Eight outlets in a row share one conductor per pole. Design that conductor; six per unit, 24,000 a year, and preferably all the same.

Datum: the corner where the supply lead comes off, with the row running away from it in a straight line.
- Contacts grip the conductor at eight places between 12 and 258.2 from the datum. Their openings are round, 3.0 across. The conductor is pushed through all of them from one end and then soldered.
- The lead (12 AWG, 3.3 mm²) arrives at right angles to the row, from behind. A parallel crimp splice joins it, 8 long, for 10 mm² of copper in total.

It carries 20 A, at no more than 3.5 A/mm², in still air at 45 °C. At one end of the row the two line conductors start, at the other the earth.

Round copper wire suits round openings and needs no tool but a wire bender. Two limits set its diameter. At 2.5 mm the current density would be 4.1 A/mm², too high. At 3.0 mm it would fill the openings, and with the lead it would make 10.4 mm², too much for the splice. At 2.8 it carries 20 / 6.16 = 3.25 A/mm², makes 9.5 mm² with the lead, and leaves 0.1 all round for solder.

The bar runs 260 from the corner, so the last contact is fully on it. One bend, at a centre-line radius of 5, turns a leg of 15 toward the lead. After the bend that leaves 10 mm of straight wire for the 8 mm splice.

Both ends have a 0.5 chamfer, which helps the tip find eight openings in turn. Tin plating keeps it solderable.

With a single bend in one plane, the same bar turned end for end serves as the earth, so one part covers all six.

The model, in OpenSCAD:

```openscad
// Busbar. Straight, with a leg for its lead's splice.

$fn = 96;

BUS_D = 2.8;
BUS_L = 260;
BUS_LEG = 15;
BUS_R = 5;
BUS_CHAMFER = 0.5;

eps = 0.01;

// Round bar along +z, chamfered at its z = 0 end
module rod(d, length) {
    rotate_extrude()
        polygon([
            [0, 0],
            [d / 2 - BUS_CHAMFER, 0],
            [d / 2, BUS_CHAMFER],
            [d / 2, length],
            [0, length]
        ]);
}

module bent_bar(d, length) {
    union() {
        translate([-length, 0, 0])
            rotate([0, 90, 0])
                rod(d, length - BUS_R + eps);

        // Bend
        translate([-BUS_R, BUS_R, 0])
            rotate([0, 0, -90])
                rotate_extrude(angle = 90)
                    translate([BUS_R, 0])
                        circle(d = d);

        // Leg
        translate([0, BUS_LEG, 0])
            rotate([90, 0, 0])
                rod(d, BUS_LEG - BUS_R + eps);
    }
}

bent_bar(BUS_D, BUS_L);
```
